A hand-worked pin holds a turning frame still while a payload is fitted. This block, under the frame, receives the pin.

Datum: the frame's flat underside, and the line through its two M6 threads, which are 28 mm apart. The pin is 9.96 mm across with a 3 mm taper at its tip. It travels square to that line, midway between the threads, 24 mm below the underside. Locked, its tip stops between 7 mm short of the line and 1 mm past it, depending on the axis. Drawn back, it stays at least 25 mm away.

Somebody leaning on the frame loads the block sideways with up to 532 N. The operator finds the hole by eye and feel, so allow about half a millimetre of error each way. A fixed collar passes 45 mm below the underside. 40 a year.

The pin rubs and knocks here, so the block is C45 steel, milled from solid, tumbled and blackened.

It is 34 long in the pin's direction. Its face stands 17 mm from the screw line: 8 mm clear of a pin drawn back, and far enough out for even the shorter reach to enter by 10 mm, which is past the taper.

The hole is 11 mm, half a millimetre larger all round than the pin, with its mouth opened to 12 to guide it in. It runs right through, so dirt falls out.

The block is 44 wide and 37 high, 8 mm above the collar. Its two M6 screws stand either side of the hole, with heads sunk 9 mm. The thinnest metal between a head's bore and the hole is 3.9 mm. The 532 N acts 24 mm from the frame, a moment of 12.8 N m. Tipping about the block's edge, that pulls the far screw with about 355 N.

The model, in build123d:

```python
"""Socket block, drawn upside down: z = 0 is the frame's underside, and z points down from it. The screw line is x = 0, and the pin enters from +x."""

import math
from typing import NamedTuple
from build123d import *

BOSS_FLATS = 254
BOTTOM_Z = -121
LOCK_AXIS = 18
SOCKET_AXIS = BOSS_FLATS / 2 + LOCK_AXIS + BOTTOM_Z
SOCKET = (34, 44, 37)
SOCKET_D = 11
SOCKET_PITCH = 28
CLEARANCE = {3: 3.4, 4: 4.5, 5: 5.5, 6: 6.6, 8: 9, 12: 13.5}
COUNTERBORE = {3: 6, 5: 9.5, 6: 11, 8: 15}
ON_BASE = (Align.CENTER, Align.CENTER, Align.MIN)


class Holes(NamedTuple):
    """Like holes in one face, whose z points out of the metal. d is drilled to depth; tap is the thread's size."""
    name: str
    face: Plane
    spots: list
    d: float
    depth: float
    through: bool = False
    tap: float = 0
    thread: float = 0
    counterbore: tuple = None
    countersink: float = 0
    reamed: bool = False
    pitch: float = 0


def clear(name, face, spots, size, depth, sunk=0, countersunk=False):
    return Holes(name, face, spots, CLEARANCE[size], depth, True, counterbore=(COUNTERBORE[size], sunk) if sunk else None, countersink=2.24 * size * countersunk)


def drill(*groups):
    """Cuts holes into the part in hand. A blind hole ends in the drill's point."""
    tools = []
    for h in groups:
        r, end = h.d / 2, -h.depth - 0.1 * h.through
        wall = [(r, end), (0, end if h.through else end - r / math.tan(math.radians(59)))]
        if h.tap:
            wall = [(h.tap / 2, 0.1)] + ([(h.tap / 2, end), (0, end)] if h.thread >= h.depth else [(h.tap / 2, -h.thread), (r, -h.thread), *wall])
        elif h.counterbore:
            wall = [(h.counterbore[0] / 2, 0.1), (h.counterbore[0] / 2, -h.counterbore[1]), (r, -h.counterbore[1]), *wall]
        else:
            wall = [(r, 0.1), *wall]
        if h.countersink:
            mouth = wall[0][0]
            wall = [(h.countersink / 2 + 0.1, 0.1), (mouth, mouth - h.countersink / 2), *wall[1:]]
        tool = Solid.revolve(Face(Wire.make_polygon([(x, 0, z) for x, z in [(0, 0.1), *wall]])), 360, Axis.Z)
        tools += [tool.moved(h.face.location * Pos(spot)) for spot in h.spots]
    if tools:
        add(tools, mode=Mode.SUBTRACT)


def top(z):
    return Plane.XY.offset(z)


SOCKET_SCREWS = [(0, -SOCKET_PITCH / 2), (0, SOCKET_PITCH / 2)]
SOCKET_HOLES = [clear("screws", top(SOCKET[2]), SOCKET_SCREWS, 6, SOCKET[2], 9), Holes("socket", Plane((SOCKET[0] / 2, 0, SOCKET_AXIS), (0, 1, 0), (1, 0, 0)), [(0, 0)], SOCKET_D, SOCKET[0], True, countersink=12)]

with BuildPart() as block:
    Box(*SOCKET, align=ON_BASE)
    drill(*SOCKET_HOLES)

result = block.part
```
